This part stands a two-stage gear motor on its bed and holds the oil. Datum: sole centre, X toward the motor, Z up. Main axis Z230, countershaft Z130.
- Bed: four M20 bolts, 240x240.
- Bearings, inner faces at X-90: 120x23 main, 62x17 countershaft. Seal 72x8 from X-135, changed from outside.
- Bearing plate at X0, (Y, Z): M8 at ±66, 296 and ±92, 120; 8 mm dowels ±92, 142.
- Cover at X80: R117 arch, straight to Z80, tapering to ±58 at Z30. M8 at ±41.3, 329.8; ±99.8, 271.3; ±108, 170; ±90, 69; ±54, 41. Dowels ±107, 198.
- Wheel radii: 82.3 main, X-80 to -35; 85.5 countershaft, X35 to 59.
- Oil at Z190; M16x1.5 vent, M12x1.5 level and drain plugs.
- 5 kN across the shaft at X-208.
- 300 yearly.

An upward pull of 5 kN at X-208 levers about the rear bolts and puts 6.8 kN on the front pair, so the foot is one piece with the gear case: about 290 mm square and at least 24 mm thick. At 300 a year I sand cast it in iron, with 9 mm walls, a 14 mm floor and 1° of draft.

The whole motor end is open. The shafts go in there, and the core that forms the room is held and cleared there. Bosses 142 and 82 mm across leave about 10 mm of iron round the bearings.

The seal's bore has a lead-in at its outer end, so a new seal presses in from outside. Little oil would drain back through the main bearing from the space behind that seal, so a slanted 5 mm hole joins it to the sump. The casting is stress relieved before milling, so that the bearing bores stay in line.

The part in build123d (millimetres):

```python
"""Housing."""

from collections import namedtuple
from math import copysign, cos, radians, sin, tan
from build123d import *

CUT = Mode.SUBTRACT
UP = (Align.CENTER, Align.CENTER, Align.MIN)
Bearing = namedtuple("Bearing", "bore outside width")


def polar(r, angle):
    return r * cos(radians(angle)), r * sin(radians(angle))


def mirrored(points):
    """The points of one side, then those of the other, in order round the outline."""
    return points + [(-u, *rest) for u, *rest in reversed(points)]


AXIS_Z, CENTRES = 230, 100
STOCK, DRAFT, CAST_R = 3, 1, 4  # on castings
SLIP, LEAD_IN = 0.02, 1  # play of outer rings, spigots and dowels; chamfer of the bearing bores
B6213 = Bearing(65, 120, 23)
B6305 = Bearing(25, 62, 17)
OUT_SEAL = Bearing(60, 72, 8)
FOOT, FOOT_T, FOOT_R, FOOT_BLEND = 286, 24, 20, 10
FOOT_PITCH, FOOT_HOLE = 240, 22  # M20 foundation bolts, ISO 273
FRONT_X, JOINT_X, FRONT_R, BODY_R, NOSE_R = -118, 80, 113, 117, 50
BOSS_X, BOSS_D, BOSS_BLEND, SEAL_X = -136, 130, 12, -135
VENT_X, VENT_Z, VENT_M, VENT_BOSS = -50, 346, 16, 30
WALL, FLOOR, LAND = 9, 14, 12
INNER_X, MAIN_BOSS, COUNTER_BOSS = -90, 142, 82  # inner faces of the front bearings
SEAL_STOP, OIL_ROOM_D, OIL_ROOM_X = 67, 106, -125  # between the output seal and its bearing
FEED_D, FEED_X, FEED_L, FEED_TURN, FEED_SLANT = 5, -116.5, 48, -60, 15  # oil way from the sump to that room
PLUG_M, PLUG_PITCH, PLUG_DEPTH, PLUG_TAP, PLUG_SPOT, PLUG_BOSS = 12, 1.5, 15, 19, 20, 28
LEVEL_AT = (-55, 112, 190)  # the output wheel and the lowest balls of the main bearing dip
DRAIN_AT, DRAIN_DEPTH = (20, FOOT / 2 - 2, 11.5), 55
OUTLINE = [(BODY_R, -150), (58, -200)]  # lower corners of the cover joint
COVER_SCREWS = mirrored([polar(108, 67.5), polar(108, 22.5), (108, -60), (90, -161), (54, -189)])
COVER_DOWELS, COVER_JACKS = mirrored([(107, -32)]), mirrored([(107, -4)])
SCREW_M = 8
TAP_DEPTH = 19
EYE_R = 10
EYE_L = 28
PLATE_X = 0
PAD_R = 9
PAD_L = 30
PLATE_SEAT = mirrored([(103.5, -128, 10), (103.5, -77, 10), (77, -54, 15), (77, 77, 10)])
PLATE_SCREWS = mirrored([(66, 66), (92, -110)])
PLATE_DOWELS = mirrored([(92, -88)])
ABUTMENT = 5
COUNTER_X = INNER_X - B6305.width


def disc(d, z0, z1, at=((0, 0),), mode=Mode.ADD):
    with Locations(*[(u, v, z0) for u, v in at]):
        Cylinder(d / 2, z1 - z0, align=UP, mode=mode)


def bore(d, z0, z1, at=((0, 0),)):
    disc(d, z0, z1, at, CUT)


def boss(d, z0, z1, at=((0, 0),), mode=Mode.ADD, draft=2 * DRAFT):
    """A cast cone, d across at z0, that narrows toward z1."""
    radii = [d / 2, d / 2 - abs(z1 - z0) * tan(radians(draft))]
    with Locations(*[(u, v, min(z0, z1)) for u, v in at]):
        Cone(*radii[::1 if z1 > z0 else -1], abs(z1 - z0), align=UP, mode=mode)


def rounded(corners):
    """A polygon of (u, v, radius)."""
    with BuildSketch(mode=Mode.PRIVATE) as sketch:
        with BuildLine():
            Polyline([c[:2] for c in corners], close=True)
        make_face()
        for u, v, *radius in corners:
            if radius:
                fillet(vertices().sort_by_distance((u, v, 0))[0], *radius)
    return sketch.sketch


def turned(profile):
    """The solid of revolution of (r, z, radius)."""
    with BuildPart(mode=Mode.PRIVATE) as body:
        with BuildSketch(Plane.XZ):
            add(rounded(profile))
        revolve(axis=Axis.Z)
    return body.part


def radial(angle, r, z):
    """A place on a cylinder, with z pointing outward."""
    return Location(Plane((*polar(r, angle), z), x_dir=(0, 0, 1), z_dir=(*polar(1, angle), 0)))


def bearing_seat(bearing, mouth, floor, v=0):
    """An H7 bore, with a lead-in at its mouth."""
    r = (bearing.outside + SLIP) / 2
    add(Pos(0, v) * turned([(0, mouth), (r + LEAD_IN, mouth), (r, mouth + copysign(LEAD_IN, floor - mouth)), (r, floor), (0, floor)]), mode=CUT)


def joint_outline():
    with BuildSketch(mode=Mode.PRIVATE) as sketch:
        with BuildLine():
            Polyline(mirrored([(BODY_R, 0), *OUTLINE]))
            CenterArc((0, 0), BODY_R, 0, 180)
        make_face()
        fillet(vertices().filter_by(lambda v: v.Y < -1), LAND + CAST_R)
    return sketch.sketch


def joint_opening():
    with BuildSketch(mode=Mode.PRIVATE) as sketch:
        add(joint_outline())
        offset(amount=-LAND)
        with Locations(*COVER_SCREWS, *COVER_DOWELS, *COVER_JACKS):
            Circle(EYE_R, mode=CUT)
        fillet(edges().filter_by(GeomType.CIRCLE).filter_by(lambda e: abs(e.radius - EYE_R) < 0.1).vertices(), CAST_R)
    return sketch.sketch


def on_axis(x, turn=0, drop=0):
    return Location(Plane.YZ.offset(x)) * Pos(0, AXIS_Z - drop) * Rot(0, 0, turn)


OIL_FEED = on_axis(FEED_X) * radial(FEED_TURN, OIL_ROOM_D / 2, 0) * Rot(0, FEED_SLANT, 0) * Pos(0, 0, -2)


def arch(plan, bottom):
    """Half a plan of (x, y, radius), turned over the main axis and carried down both sides."""
    with BuildPart(mode=Mode.PRIVATE) as body:
        with BuildSketch(Plane.XY.offset(AXIS_Z)):
            add(rounded(plan))
        revolve(axis=Axis((0, 0, AXIS_Z), (1, 0, 0)), revolution_arc=180)
        with BuildSketch(Plane.XY.offset(AXIS_Z)):
            add(rounded(plan[1:-1] + [(x, -y, r) for x, y, r in plan[-2:0:-1]]))
        extrude(amount=AXIS_Z - bottom, dir=(0, 0, -1))
    return body.part


def housing_outside():
    """As cast: the near half has its draft from y = 0, and is mirrored."""
    slope, half, rear = tan(radians(DRAFT)), FOOT / 2, JOINT_X + STOCK
    crown = rear + BODY_R * slope
    with BuildPart() as foot:
        with BuildSketch(Plane.XY.offset(-FOOT_T)):
            add(rounded(mirrored([(half, -half, FOOT_R), (half + FOOT * slope, half, FOOT_R)])))
        extrude(amount=3 * FOOT_T, dir=(0, 0, 1))
        with BuildSketch(Plane.YZ):
            add(rounded([(-half, FOOT_T), (-half, -STOCK), (half, -STOCK - FOOT * slope), (half, FOOT_T + FOOT * slope)]))
        extrude(amount=FOOT, both=True, mode=Mode.INTERSECT)
        fillet(faces().sort_by(Axis.Z)[-1].edges(), 3)
    with BuildPart() as body:
        add(arch([(FRONT_X, 0), (FRONT_X, 2, half), (FRONT_X + FRONT_R * slope, FRONT_R, NOSE_R),
                  (rear, BODY_R, STOCK - 0.5), (crown, 2, half), (crown, 0)], FLOOR))
        with Locations(on_axis(0)):
            disc(BOSS_D, BOSS_X - STOCK, INNER_X)
        fillet(body.edges(Select.NEW), BOSS_BLEND)
        add(foot.part)
        fillet(body.edges(Select.NEW), FOOT_BLEND)
        split(bisect_by=Plane.XZ)
        mirror(about=Plane.XZ)
        disc(VENT_BOSS, VENT_Z - WALL, VENT_Z + STOCK, [(VENT_X, 0)])
    return body.part


def housing_inside():
    """The room that the core forms."""
    front, rear = FRONT_X + WALL, JOINT_X - WALL
    with BuildPart() as room:
        add(arch([(front, 0), (front + 2, FRONT_R - WALL, NOSE_R - WALL), (rear, BODY_R - WALL, 2 * CAST_R), (rear, 0)], FLOOR))
        fillet(faces().sort_by(Axis.Z)[0].edges(), CAST_R)
        with BuildSketch(on_axis(INNER_X)):
            Circle(MAIN_BOSS / 2)
            with Locations((0, -CENTRES)):
                Circle(COUNTER_BOSS / 2)
            fillet(vertices().filter_by(lambda v: -CENTRES + 1 < v.Y < -1), 2 * CAST_R)
        extrude(amount=FRONT_X - INNER_X, mode=CUT)
        with BuildSketch(on_axis(PLATE_X + STOCK)):  # pads for the bearing plate
            for u, v in PLATE_SCREWS:
                if v > 0:
                    SlotCenterPoint((1.2 * u, 1.2 * v), (u, v), 2 * PAD_R)
            with Locations(*[(u * 1.1, (v + PLATE_SCREWS[1][1]) / 2) for u, v in PLATE_DOWELS]):
                RectangleRounded(42, 42, PAD_R)
        extrude(amount=-PAD_L - STOCK, mode=CUT)
        with Locations(Pos(LEVEL_AT) * Rot(-90, 0, 0)):  # boss of the level plug
            bore(PLUG_BOSS, -PLUG_DEPTH, 0)
        with BuildSketch(on_axis(JOINT_X)):  # joint flange
            add(joint_outline())
        extrude(amount=-EYE_L, mode=CUT)
        with BuildSketch(on_axis(JOINT_X - EYE_L)):
            add(joint_opening())
        extrude(amount=EYE_L + 3 * STOCK)
        with Locations(on_axis(0)):
            with Locations((0, -CENTRES, JOINT_X - EYE_L)):  # room for the first wheel
                Box(80, 220, EYE_L - WALL, align=UP)
            disc(SEAL_STOP - 2 * STOCK, BOSS_X - 2 * STOCK, INNER_X)
            disc(OIL_ROOM_D, OIL_ROOM_X, INNER_X)
            disc(B6213.outside - 2 * STOCK, INNER_X - B6213.width + STOCK, INNER_X)
            disc(B6305.outside - 2 * ABUTMENT, COUNTER_X - 2, INNER_X, [(0, -CENTRES)])
    return room.part


outside, inside = housing_outside(), housing_inside()
with BuildPart() as housing:
    add(outside)
    add(inside, mode=CUT)
    split(bisect_by=Plane.XY)
    with Locations((JOINT_X, 0, AXIS_Z + OUTLINE[1][1] - 1)):
        Box(FOOT, FOOT, 2 * FOOT, align=(Align.MIN, Align.CENTER, Align.MIN), mode=CUT)
    with GridLocations(FOOT_PITCH, FOOT_PITCH, 2, 2):
        bore(FOOT_HOLE, 0, FOOT_T + 1)
    with Locations(on_axis(0)):
        bore(BOSS_D + 2, BOSS_X - STOCK, BOSS_X)
        bore(SEAL_STOP, BOSS_X, INNER_X)
        bore(OUT_SEAL.outside, BOSS_X, SEAL_X + OUT_SEAL.width)
        boss(OUT_SEAL.outside + 2 * LEAD_IN, BOSS_X, BOSS_X + LEAD_IN, mode=CUT, draft=45)
        bearing_seat(B6213, INNER_X, INNER_X - B6213.width)
        bearing_seat(B6305, INNER_X, COUNTER_X, -CENTRES)
        bore(SCREW_M, PLATE_X - TAP_DEPTH, PLATE_X, PLATE_SCREWS + PLATE_DOWELS)
        bore(SCREW_M, JOINT_X - TAP_DEPTH, JOINT_X, COVER_SCREWS + COVER_DOWELS)
    with BuildSketch(on_axis(PLATE_X)):
        add(rounded(PLATE_SEAT))
    extrude(amount=2 * STOCK, mode=CUT)
    with Locations(OIL_FEED):
        bore(FEED_D, 0, FEED_L)
    bore(VENT_BOSS + 2, VENT_Z, VENT_Z + STOCK, [(VENT_X, 0)])
    bore(VENT_M, VENT_Z - 2 * WALL, VENT_Z, [(VENT_X, 0)])
    for at, depth in ((LEVEL_AT, PLUG_TAP), (DRAIN_AT, DRAIN_DEPTH)):
        with Locations(Pos(at) * Rot(-90, 0, 0)):
            bore(PLUG_M - PLUG_PITCH, -depth, 0)
            bore(PLUG_M, -PLUG_TAP, 0)
            bore(PLUG_SPOT, 0, STOCK)

result = housing.part
```
